Needed: 600 a year, four to a gantry. The part is a seat on top of a steel box arm, outdoors in spray. Two of the four carry the bearings of a hoist shaft, the other two a plate that steadies a vertical guide.

Interfaces, from the seat's centre:
- The arm is 80 mm wide with 4 mm walls and 8 mm corner radii. Its top has clearance holes under the two screws.
- The bearing's cast foot is 165 × 48 mm and 17 mm thick. It is held by two M12 screws, 121 mm apart along the arm.
- The steadying plate is 10 mm thick and uses the same two screws.
- The shaft's centre lies 42.9 mm above the seat. Belts pull it along the arm with up to 2.8 kN.
- Bearings are changed from above. No one can reach inside the arm.

A 4 mm wall is too thin for an M12 thread, and a nut inside the arm can't be reached. So the thread goes into a plate welded on top: S235, 15 mm thick, more than one screw diameter deep.

It is laser-cut to 52 × 170 mm, which is 2 mm wider than the bearing's foot on each side. The arm's flat top is 80 − 2 × 8 = 64 mm wide, so 6 mm remains on each side for the weld.

The belts' pull tips the bearing with 2.8 kN × 43 mm = 120 N m. Over a lever of about 143 mm that lifts one screw with less than 1 kN. The two holes are tapped after welding and masked when the arm is galvanised.

The model, in build123d:

```python
"""Bearing pad. The origin is the middle of its underside, on the arm; the seat is at z = 15, and y runs along the arm."""

from build123d import *

PAD = 15
UCP_BOLTS = 121


def outline(points, corner=0):
    """A polygon with rounded corners."""
    with BuildSketch() as shape:
        Polygon(*points, align=None)
        if corner:
            fillet(shape.vertices(), corner)
    return shape.sketch


def oblong(x0, x1, y0, y1, corner=0):
    return outline([(x0, y0), (x1, y0), (x1, y1), (x0, y1)], corner)


def holes(d, points):
    """Through holes along z."""
    with Locations(*points):
        Hole(d / 2)


with BuildPart() as pad:
    extrude(oblong(-26, 26, -85, 85, 5), PAD)
    holes(12, [(0, side * UCP_BOLTS / 2) for side in (-1, 1)])

result = pad.part
```
